A decorative bright ring round the top of a robot's oval handle. Heights are in mm from the joint with the handle's lower dish.

- Base outline: an oval of four arcs, 101 x 70, with end radii of 33.5 centred ±17 along its length.
- Lower dish: its edge is that outline grown by 7.2. A lip 0.8 high stands on it, at the outline grown by 6.
- Supports in the dish touch this part from below at 4.4. They reach from 1.8 inside the base outline to 1 outside it.
- Cap: has the base outline and rests on this part at 5.8. Screws pull it down toward the dish.
- Hands grip here, often wet, and pull with up to 60 N.
- It should look like polished metal.
- 100,000 a year.

Polished metal is wanted for its look, so plating-grade ABS with a chrome finish does the job at little weight.

The rim needs no screws of its own. An inner ledge 1.4 mm thick lies between the supports and the cap, and the cap's screws trap it there. A recess in its underside drops over the dish's lip with about 0.15 mm of play and centres it.

Outside it measures 115 x 84 mm, 0.2 mm inside the dish's edge all round, so a small mismatch doesn't leave a sharp step of chrome under the fingers. From there the face slopes in toward the cap. The underside is hollowed along the same slope, which keeps the wall near 2.5 mm and avoids sink marks that chrome would show.

The two outer edges above the joint are rounded to 1 mm, since plating builds up on sharp corners. The gate can sit on the ledge's underside, out of sight.

CAD program (FreeCAD, mm):

```python
"""Handle rim. Its joint with the lower dish, from which the brief's heights are measured, lies at Z = 96."""

import math
import FreeCAD as App
import Part
from FreeCAD import Vector

CAP_A, CAP_B, CAP_END_R = 50.5, 35, 33.5  # half length, half width and end radius of the cap's oval
HANDLE_SEAM_Z = 96
CAP_SEAT_Z = 101.8
RIM_W = 7
RIM_LEDGE_Z = CAP_SEAT_Z - 1.4


def oval(grow, z):
    """The handle's outline of four arcs, grown by so much from the cap's edge."""
    centre, bulge = CAP_A - CAP_END_R, CAP_B - CAP_END_R
    angle = math.atan2(centre, (centre ** 2 - bulge ** 2) / (2 * bulge))
    x, y = centre + (CAP_END_R + grow) * math.sin(angle), (CAP_END_R + grow) * math.cos(angle)
    edges = []
    for s in (1, -1):
        edges.append(Part.Arc(Vector(s * x, -s * y, z), Vector(s * (CAP_A + grow), 0, z), Vector(s * x, s * y, z)).toShape())
        edges.append(Part.Arc(Vector(s * x, s * y, z), Vector(0, s * (CAP_B + grow), z), Vector(-s * x, s * y, z)).toShape())
    return Part.Wire(edges)


def loft(*sections):
    return Part.makeLoft([oval(d, z) for d, z in sections], True, True)


def edges_at(part, *heights):
    return [e for e in part.Edges if any(all(abs(v.Z - z) < 1e-4 for v in e.Vertexes) for z in heights)]


top, ledge = CAP_SEAT_Z + 1.5, RIM_LEDGE_Z
part = loft((RIM_W, HANDLE_SEAM_Z), (RIM_W - 0.05, HANDLE_SEAM_Z + 1.5), (2.2, top))
part = part.makeFillet(1, edges_at(part, HANDLE_SEAM_Z + 1.5, top))
part = part.cut(loft((RIM_W - 0.85, HANDLE_SEAM_Z), (RIM_W - 0.95, HANDLE_SEAM_Z + 0.9)))
part = part.cut(loft((RIM_W - 2.6, HANDLE_SEAM_Z + 0.9), (1.3, ledge)))
part = part.cut(loft((-1.85, ledge), (-1.9, CAP_SEAT_Z)))
part = part.cut(loft((0.15, CAP_SEAT_Z), (0.2, top)))

result = part
Part.show(result)
```
